A rover's computer and radios shed their heat through a plate in the roof, by radiation alone. Datum: a point on the roof's centre line, x across, y rearward, in mm.

- Computer below the plate at (0, -30): 5 W from an 18 x 18 processor, four M2.5 standoffs 6 long at ±39 and ±24.5 from its middle.
- Two radios, 1.5 W each, at (±28, 36), each with M2.5 screws 18 to either side through a 2.5 flange.
- Roof screw seats begin at x = ±62. A camera housing fills |x| < 20 behind y = 74, an antenna notch |x| < 41 behind y = 88. The roof ends at y = 121, and the front limit is y = -83.

The plate lies on foam tape on a 5 mm ledge. Its outer face gets a mirror film that absorbs 0.1 and emits 0.85. In full sun the plate should stay below 60 °C. Two a year.

Area is what cools here. A plain 120 x 140 mm plate with film on it radiates from 165 cm². With 8 W inside and 2.3 W from the sun it settles near 64 °C, which is too hot. So I run two stepped wings back beside the camera housing and the antenna notch, to y = 84 and y = 111. The film then covers about 183 cm² and the plate comes to 57 °C.

Aluminium 6061, 3 mm thick, spreads the processor's heat and still takes an M2.5 thread over more than six turns. The radio screws tap straight into it. Four 4.2 mm holes take the computer's clinched standoffs.

The outline is flat with 2 mm corner radii, so it is laser-cut, then drilled and tapped. At ±60 mm it leaves 2 mm to the screw seats for the rim of its pocket.

The model, in CadQuery:

```python
"""Heat spreader."""

import cadquery as cq


def both(*points):
    """The points and their mirror images across x = 0."""
    return [(side * x, *rest) for x, *rest in points for side in (1, -1)]


RADIATOR_Y, SPREADER, SPREADER_CORNER = 117, (120, 140, 3), 2
RADIATOR_WINGS = [(23.5, 201), (44, 228)]  # inner edge and rear end of its steps beside the rear camera and beside the antennas; the ends count from a line RADIATOR_Y in front of the datum
STANDOFF_SHANK = 4.2
COMPUTER_Y = -30
COMPUTER_HOLES = both((39, -24.5), (39, 24.5))
RADIO_AT = both((28, 36))
RADIO_SCREWS = both((18, 0))
RADIO_THREAD = 2.5
SPREADER_STANDOFFS = [(x, COMPUTER_Y + y) for x, y in COMPUTER_HOLES]
SPREADER_THREADS = [(u + x, v) for u, v in RADIO_AT for x, _ in RADIO_SCREWS]


def radiator_outline():
    """The heat spreader with its two wings."""
    width, length, _ = SPREADER
    (camera, camera_end), (antenna, antenna_end) = RADIATOR_WINGS
    right = [
        (width / 2, -length / 2),
        (width / 2, antenna_end - RADIATOR_Y),
        (antenna, antenna_end - RADIATOR_Y),
        (antenna, camera_end - RADIATOR_Y),
        (camera, camera_end - RADIATOR_Y),
        (camera, length / 2),
    ]
    left = [(-x, y) for x, y in reversed(right)]
    return cq.Workplane("XY").polyline(right + left).close()


spreader = (
    radiator_outline()
    .extrude(SPREADER[2])
    .edges("|Z")
    .fillet(SPREADER_CORNER)
    .faces(">Z")
    .workplane(origin=(0, 0, 0))
    .pushPoints(SPREADER_STANDOFFS)
    .hole(STANDOFF_SHANK)
    .faces(">Z")
    .workplane(origin=(0, 0, 0))
    .pushPoints(SPREADER_THREADS)
    .hole(RADIO_THREAD)
)

result = spreader
```
